- What it is: the rear shell of a toy robot's right arm with closed fist; elbow and wrist are rigid.
- Datum: shoulder hinge on the arm's seam; x outward, y back, z up.
- Shoulder: a post along y, 7.1 mm thick at y = 0 and 7.2 mm at y = 6. A mouth reaches y = 6.2 and opens from −84° to 76°, its edges leaning 4°. The arm must stop on them after 40° of lift. An O-ring, 7 × 1.5 mm, at y = 0 gives friction. The knuckle's radius is 11.5 mm. Behind its wall it is hollow to a radius of 10 mm at y = 0 and 9.2 mm at y = 6, and to x = −6.2 on the torso's side.
- Front half: two 4.8 mm bosses at (20, −13) and (22, −37), reaching y = 1, with 1.8 mm pilots for 2.3 × 6 mm tapping screws, whose heads are 4.4 mm across.
- Forearm pad: lies beyond x = 27.8, from z = −28.8 to −45, on a fist of 12.3 mm radius about x = 24. Its 7 mm wide tabs hook 1.75 mm under the fist's surface.
- Room: below the knuckle, torso side at x = −2.5; carton at x = 47.5.
- Loads: 90 N pull at the fist, 0.34 N·m at the hinge.
- 100,000 a year.

A hollow half shell in moulded ABS keeps the arm light enough for a friction ring to hold. Walls are mostly 1.6 mm, with 1 mm left under the groove and the cuff and 1.1 mm round the wells, and everything draws straight back from the seam.

At the shoulder the shell ends in half an eye, 6 mm thick, which leaves 0.2 mm in the mouth. Its hub is 12 mm across round a 7.5 mm bore. Half of the 90 N pull gives about 2 MPa beside the bore. A recess 9.6 mm across and 1 mm deep holds half the O-ring and squeezes it on the post.

The neck fills 120° of the 160° mouth, which leaves the 40° of lift. Its sides lean 4° like the edges they strike. Neck and eye are cored out around the hub.

The window for the pad has 0.1 mm of play, and its 1.6 mm edges keep the tabs behind them. Two wells take screws from behind, out of sight; their floors are cupped over the bosses and so align the halves.

CAD program (FreeCAD, mm):

```python
"""Right arm rear, about the shoulder hinge. Here x (u) points outward, y (v) up and z (w) back: the brief's y and z change places."""

import math
import FreeCAD as App
import Part
from FreeCAD import Vector

WALL = 1.6
PLAY = 0.2  # between moulded pieces
RELIEF = 0.6
DRAFT = 1
POD_DRAFT = 1.5
BOSS_DRAFT = 0.6
SHUT_OFF = 4  # the lean of the neck's sides, as of the mouth's edges that they strike
FAR = 45  # past every skin
SCREW_D, SCREW_HEAD, SCREW_BOSS, SCREW_FLOOR = 2.3, 4.4, 4.8, 1.3
WELL_WALL = 1.1
SPIGOT = 1  # a boss enters its well so far, and so locates the halves
RING_SEAT_R = 4.8
RING_ROOT_R = 3.55
EYE_HALF, EYE_HUB_R, EYE_SHROUD_R, EYE_SHROUD = 6, 6, 9, (-124, 86)
NECK_ANGLES, ARM_CLEAR_R = (-84, 36), 11.9
UPPER_ARM = [(0.5, -6.5, 4.5, 6, 8, 2.4), (1.5, -11.5, 14, 5.3, 10.5, 2.4), (3.5, -15.5, 24, -1, 12.5, 2.5), (5.5, -19.5, 31, -9, 13.4, 2.6),
             (7.8, -23.5, 33.2, -17.5, 13.4, 2.7), (12, -29.5, 32, -27, 12, 2.7)]  # inner edge, outer edge, depth, fullness
ELBOW = [(0, -28.2), (0, -60), (45, -60), (45, -22.8)]  # the upper arm ends at this outline
ARM_GROOVE = [(2, -16.5), (11, -21.7, 5), (38, -16.6), (38, -17.5), (10.8, -22.6, 5), (2, -17.5)]
ARM_CUFF = [(2, -19.8), (11, -24.3, 5), (38, -19.6), (38, -32), (2, -32)]
FIST_U = 24
FIST = [(7, -22), (7.6, -25.5), (10.9, -29.8), (12.3, -37), (11.3, -44), (8, -49.5)]  # radius, v
PAD_U = 27.8
PAD_TOP = -28.8
PAD_BOTTOM = -45
PAD_CORNER = 3.5
PAD = [(PAD_U, PAD_TOP, PAD_CORNER), (PAD_U, PAD_BOTTOM, PAD_CORNER), (FAR, PAD_BOTTOM), (FAR, PAD_TOP)]
FINGER_W = 6.3
FINGERS = [((26.5, -49.3), 3.6), ((13.3, -44.5), 3.3)]  # root, its radius: forefinger and thumb
ARM_SCREWS = [(20, -13), (22, -37)]

ORIGIN, X, Y, Z = Vector(0, 0, 0), Vector(1, 0, 0), Vector(0, 1, 0), Vector(0, 0, 1)


def unit(v):
    return v / v.Length


def running(lengths):
    """Running totals, from 0."""
    totals = [0.0]
    for length in lengths:
        totals.append(totals[-1] + length)
    return totals


def oblong(u0, u1, v0, v1, r=0):
    return [(u0, v0, r), (u1, v0, r), (u1, v1, r), (u0, v1, r)]


def sector(first, last, r, steps=4):
    angles = [math.radians(first + (last - first) * k / steps) for k in range(steps + 1)]
    return [(0, 0)] + [(r * math.cos(a), r * math.sin(a)) for a in angles]


def outline(corners, grow=0):
    """A closed wire through corners (u, v) or (u, v, radius), moved outward by grow."""
    points = [Vector(c[0], c[1], 0) for c in corners]
    hand = math.copysign(1, sum(a.cross(b).z for a, b in zip(points, points[1:] + points[:1])))
    turns = []
    for k, (point, corner) in enumerate(zip(points, corners)):
        into, out = unit(point - points[k - 1]), unit(points[(k + 1) % len(points)] - point)
        bend = math.atan2(into.cross(out).z, into.dot(out))
        point = point + (into + out).cross(Vector(0, 0, hand)) * (grow / (1 + into.dot(out)))
        r = max(corner[2] + grow * math.copysign(1, hand * bend), 0.2) if len(corner) > 2 and corner[2] else 0
        if r:
            reach = r * abs(math.tan(bend / 2))
            turns.append((point - into * reach, point + unit(out - into) * (r / math.cos(bend / 2) - r), point + out * reach))
        else:
            turns.append((point,))
    edges = []
    for turn, following in zip(turns, turns[1:] + turns[:1]):
        if len(turn) > 1:
            edges.append(Part.Arc(*turn).toShape())
        edges.append(Part.makeLine(turn[-1], following[0]))
    return Part.Wire(edges)


def slab(corners, start=-8, end=FAR, grow=0, draft=0):
    """An outline carried along w from start to end. It has its size on w = 0, and widens with w by draft."""
    wires = [outline(corners, grow + w * math.tan(math.radians(draft))).translated(Vector(0, 0, w)) for w in (start, end)]
    if draft:
        return Part.makeLoft(wires, True, True)
    return Part.Face(wires[0]).extrude(Vector(0, 0, end - start))


def post(spot, start, end, d, draft=BOSS_DRAFT, seam=90):
    """A round post, d across at start, that widens toward end by draft. Its seam lies at an angle where the post is buried or cut away."""
    base = Vector(spot[0], spot[1], start)
    long = end - start
    return Part.makeCone(d / 2, d / 2 + long * math.tan(math.radians(draft)), long, base).rotated(base, Z, seam)


def turned(profile):
    """A profile of radii and heights, turned about w."""
    face = Part.Face(outline(profile)).rotated(ORIGIN, X, 90).rotated(ORIGIN, Z, 45)
    return face.revolve(ORIGIN, Z, 360)


def spread(points, count):
    """Points at even steps along a chain of points."""
    run = running((b - a).Length for a, b in zip(points, points[1:]))
    spots = []
    for k in range(count + 1):
        s = run[-1] * k / count
        i = min(sum(r <= s for r in run), len(points) - 1)
        spots.append(points[i - 1] + (points[i] - points[i - 1]) * ((s - run[i - 1]) / (run[i] - run[i - 1])))
    return spots


def blended(rows, count):
    """Rows at even steps on smooth curves through the given ones."""
    steps = [max(math.dist(a[:2], b[:2]), math.dist(a[2:4], b[2:4])) for a, b in zip(rows, rows[1:])]
    knots = running(steps)
    rates = [[(q - p) / h for p, q in zip(a, b)] for a, b, h in zip(rows, rows[1:], steps)]
    slopes = [[(p * k + q * h) / (h + k) for p, q in zip(a, b)] for a, b, h, k in zip(rates, rates[1:], steps, steps[1:])]
    slopes = [[2 * p - q for p, q in zip(rates[0], slopes[0])], *slopes, [2 * p - q for p, q in zip(rates[-1], slopes[-1])]]
    for i in range(count):
        s = knots[-1] * i / (count - 1)
        k = min(sum(knot <= s for knot in knots), len(steps)) - 1
        t, h = (s - knots[k]) / steps[k], steps[k]
        yield [(1 + 2 * t) * (1 - t) ** 2 * a + t * (1 - t) ** 2 * h * p + t * t * (3 - 2 * t) * b + t * t * (t - 1) * h * q
               for a, b, p, q in zip(rows[k], rows[k + 1], slopes[k], slopes[k + 1])]


def pod(rows, count, inset=0):
    """A sculpted half body, lofted through count arches. A row gives an arch's two feet on the seam, its depth and its fullness
    (2 is an ellipse). Arches and ends lean by the draft, and run on a little behind the seam."""
    lean, net, normals = math.tan(math.radians(POD_DRAFT)), [], []
    first, last = rows[0], rows[-1]
    run = Vector(last[0] + last[2] - first[0] - first[2], last[1] + last[3] - first[1] - first[3], 0)
    for i, (u0, v0, u1, v1, depth, full) in enumerate(blended(rows, count)):
        middle, half = Vector(u0 + u1, v0 + v1, 0) / 2, Vector(u1 - u0, v1 - v0, 0) / 2
        way = unit(half.cross(Z))
        up = Z + way * (math.copysign(lean, way.dot(run)) * (1 - 2 * i / (count - 1)))
        arch = []
        for k in range(201):
            turn, power = k * math.pi / 200, 2 / full
            w = depth * abs(math.sin(turn)) ** power
            arch.append(middle + half * (math.copysign(abs(math.cos(turn)) ** power, math.cos(turn)) * (1 - lean * w / half.Length)) + up * w)
        arch = spread(arch, 12)
        step, slant = (arch[1] - arch[0]).Length, unit(half) * lean
        net.append([arch[0] + (slant - up) * step, *arch, arch[-1] - (slant + up) * step])
        normals.append(unit(up.cross(half)))

    def facing(i, j):
        return unit((net[min(i + 1, count - 1)][j] - net[max(i - 1, 0)][j]).cross(net[i][min(j + 1, 14)] - net[i][max(j - 1, 0)]))

    inward = -math.copysign(1, facing(count // 2, 7).z) * inset
    net = [[p + facing(i, j) * inward for j, p in enumerate(arch)] for i, arch in enumerate(net)]
    for i in (0, -1):
        centre = sum(net[i], Vector()) / len(net[i])
        net[i] = [p - normals[i] * (p - centre).dot(normals[i]) for p in net[i]]
    wires = []
    for arch in net:
        curve = Part.BSplineCurve()
        curve.interpolate(Points=arch, Parameters=[float(k) for k in range(len(arch))])
        wires.append(Part.Wire([curve.toShape(), Part.makeLine(arch[-1], arch[0])]))
    return Part.makeLoft(wires, True, False, False, 8)


def behind():
    """All that lies behind the seam."""
    return Part.makeBox(400, 400, 60, Vector(-200, -200, -60))


def joined(body, pieces):
    for piece in pieces:
        body = body.fuse(piece).removeSplitter()
    return body


def wells(spots, tip):
    return [post(spot, SCREW_FLOOR - tip, FAR, SCREW_HEAD + 0.6) for spot in spots]


def well_walls(spots, tip):
    return [post(spot, -tip - SPIGOT, FAR, SCREW_HEAD + 0.6 + 2 * WELL_WALL) for spot in spots]


def well_floors(spots, tip):
    cup, hole = SCREW_BOSS / 2 + PLAY / 2, SCREW_D / 2 + 0.15
    profile = [(0, -SPIGOT - 0.5), (cup + 0.15, -SPIGOT - 0.5), (cup, 0), (hole, 0), (hole, SCREW_FLOOR), (0, SCREW_FLOOR)]
    return [turned(profile).translated(Vector(u, v, -tip)) for u, v in spots]


def upper_arm_body(inset=0):
    return pod(UPPER_ARM, 10, inset)


def fist_body(inset=0, count=11):
    """A smooth profile, moved inward by inset, closed to the fist's axis and turned about it; its join lies behind the seam."""
    curve = Part.BSplineCurve()
    curve.interpolate([Vector(FIST_U + r, v, 0) for r, v in FIST])
    edge, length = curve.toShape(), curve.length()
    moved = []
    for k in range(count):
        t = curve.parameterAtDistance(length * k / (count - 1), curve.FirstParameter)
        moved.append(edge.valueAt(t) + edge.tangentAt(t).cross(Vector(0, 0, inset)))
    side = Part.BSplineCurve()
    side.interpolate(moved)
    ends = [moved[-1], Vector(FIST_U, moved[-1].y, 0), Vector(FIST_U, moved[0].y, 0), moved[0]]
    face = Part.Face(Part.Wire([side.toShape()] + [Part.makeLine(a, b) for a, b in zip(ends, ends[1:])]))
    centre = Vector(FIST_U, 0, 0)
    return face.rotated(centre, Y, 90).revolve(centre, Y, 360)


wrist_end = oblong(0, 45, -60, FIST[-1][1] + 0.5)


def arm_skin():
    relief = upper_arm_body(RELIEF)
    upper = upper_arm_body().cut([slab(panel, -2).cut(relief) for panel in (ARM_GROOVE, ARM_CUFF)])
    upper = upper.cut([slab(ELBOW, draft=POD_DRAFT), post((0, 0), -8, FAR, 2 * ARM_CLEAR_R - 0.2, DRAFT)])
    fist = fist_body().cut(slab(wrist_end, -15, draft=POD_DRAFT))
    neck = slab(sector(*NECK_ANGLES, 16), -3, EYE_HALF, draft=-SHUT_OFF).common(post((0, 0), -4, 10, 2 * ARM_CLEAR_R + 1, -BOSS_DRAFT))
    shroud = slab(sector(*EYE_SHROUD, 16, 6), -3, EYE_HALF, draft=-BOSS_DRAFT).common(post((0, 0), -4, 10, 2 * EYE_SHROUD_R + 0.1, -BOSS_DRAFT))
    hub = post((0, 0), -3, EYE_HALF, 2 * EYE_HUB_R + 0.1, -BOSS_DRAFT, seam=0)
    # the curled fingers are a ridge
    ridge = [turned([(0, -3), (r + 0.1, -3), (r - 0.1, FINGER_W + 3, 2.5), (0, FINGER_W + 3)]).translated(Vector(u, v, 0))
             for (u, v), r in FINGERS]
    return joined(upper, [fist, neck, shroud, hub, *ridge]).cut(wells(ARM_SCREWS, -SPIGOT))


def arm_hollow():
    upper = upper_arm_body(WALL).cut([slab(ELBOW, grow=WALL, draft=POD_DRAFT), post((0, 0), -8, FAR, 2 * (ARM_CLEAR_R + 1.4), DRAFT)])
    fist = fist_body(WALL).cut(slab(wrist_end, -15, grow=WALL, draft=POD_DRAFT))
    coring = sector(NECK_ANGLES[0] + 14, NECK_ANGLES[1] - 32, 14.3, 5) + sector(NECK_ANGLES[1] - 24, NECK_ANGLES[1] - 12, 11, 1)[1:]
    ring = slab(sector(EYE_SHROUD[0] + 13, EYE_SHROUD[1] - 13, 16, 6), -1, EYE_HALF - 1.4, draft=-DRAFT)
    ring = ring.common(post((0, 0), -2, 10, 2 * EYE_SHROUD_R - 2.4, -DRAFT))
    neck = joined(slab(coring, -1, EYE_HALF - 1.4, draft=-DRAFT), [ring]).cut(post((0, 0), -2, 10, 2 * EYE_HUB_R - 0.2, DRAFT))
    fingers = [post((u + math.copysign(0.4, FIST_U - u), v + 0.7), -1, FINGER_W + 1, 2 * r - 3, -DRAFT) for (u, v), r in FINGERS]
    pad = slab(PAD, -1, 16, PLAY / 2, BOSS_DRAFT)
    bore = RING_ROOT_R + 0.22
    seat = turned([(0, -1), (RING_SEAT_R, -1), (RING_SEAT_R, 1), (bore, 1), (bore - 0.06, EYE_HALF + 1), (0, EYE_HALF + 1)])
    hollow = joined(upper, [fist, neck, *fingers, pad, seat, behind()])
    hollow = hollow.cut(well_walls(ARM_SCREWS, -SPIGOT))
    return joined(hollow, well_floors(ARM_SCREWS, -SPIGOT))


result = arm_skin().cut(arm_hollow()).removeSplitter()
Part.show(result)
```
